The line in question joins an oven's rear vacuum port to its stop valve, inside the electrical bay.

Datum: x from the left wall, y from the cabinet's face, z from the bench. The port's fitting seats the tube at 87, 473.5, 259 and faces forward; the valve's at 117, 210.5, 452 and faces the rear. Each is a compression fitting that grips 14 mm of a 10 mm tube. Both are fixed to the cabinet, and the bay stays fairly cool.

A limit thermostat hangs between them: x 119 to 155, y 363 to 407, z 290 to 320, with a reset button on top up to z = 333. A finger coming through the hatch in the left wall must reach that button. Air is drawn through at down to 133 Pa absolute. Quantity: 1,200 a year.

Both fittings look along y, so the simplest shape is an S: forward from the port, one slanting climb, forward again to the valve. The question is where to climb. At y = 420 the tube lies 8 mm further back than the thermostat's case, and the long upper run then lies at z = 452, far above the reset button, so the way in from the left stays open.

The climb is 193 mm up and 30 mm to the right in one straight piece. That leaves two 90° bends in one plane instead of extra ones for the sideways step.

Copper tube of 10 x 1 mm suits the fittings and bends cold to the 25 mm radius. After the bends, 28.5 mm of straight tube is left at the port and over 180 mm at the valve, against the 14 mm needed. Nothing moves here, so the pipe needs no loop.

The model, in CadQuery:

```python
"""Port pipe. Its end in the port's fitting lies at the origin, which is 87, 473.5, 259 from the datum; the axes run the same way."""

import cadquery as cq

DEPTH = 500
PANEL_X = 87
KF_Z = 259
KF_STUD = 18
PIPE_D, PIPE_WALL, PIPE_R = 10, 1, 25
PIPE_BORE = PIPE_D - 2 * PIPE_WALL
MALE_SEAT = 9
FEMALE_SEAT = 18
SEAL_RING_T, FEMALE_THREAD = 1.5, 11  # parallel ends seal on soft copper: male ones on a ring, female ones on a washer at the stud's tip
SEAL_DEPTH = FEMALE_THREAD - SEAL_RING_T
KF_FITTING_Y = DEPTH - KF_STUD + SEAL_DEPTH
KNOB_Y = 175
KNOB_Z = 452
BLOCK_W = 50
BRANCH_X = 117
BLOCK_FITTING_Y = KNOB_Y + BLOCK_W / 2 + SEAL_RING_T

points = [
    cq.Vector(PANEL_X, KF_FITTING_Y - FEMALE_SEAT, KF_Z),
    cq.Vector(PANEL_X, 420, KF_Z),
    cq.Vector(BRANCH_X, 420, KNOB_Z),
    cq.Vector(BRANCH_X, BLOCK_FITTING_Y + MALE_SEAT, KNOB_Z),
]

# the pipe lies in one plane, with two square bends
across = points[2] - points[1]
rise = across.Length
bend = points[0].y - points[1].y
length = points[0].y - points[3].y

path = (
    cq.Workplane(cq.Plane((0, 0, 0), across, across.cross(cq.Vector(0, -1, 0))))
    .moveTo(0, 0)
    .lineTo(0, bend - PIPE_R)
    .tangentArcPoint((PIPE_R, bend), relative=False)
    .lineTo(rise - PIPE_R, bend)
    .tangentArcPoint((rise, bend + PIPE_R), relative=False)
    .lineTo(rise, length)
)

result = cq.Workplane("XZ").circle(PIPE_D / 2).circle(PIPE_BORE / 2).sweep(path)
```
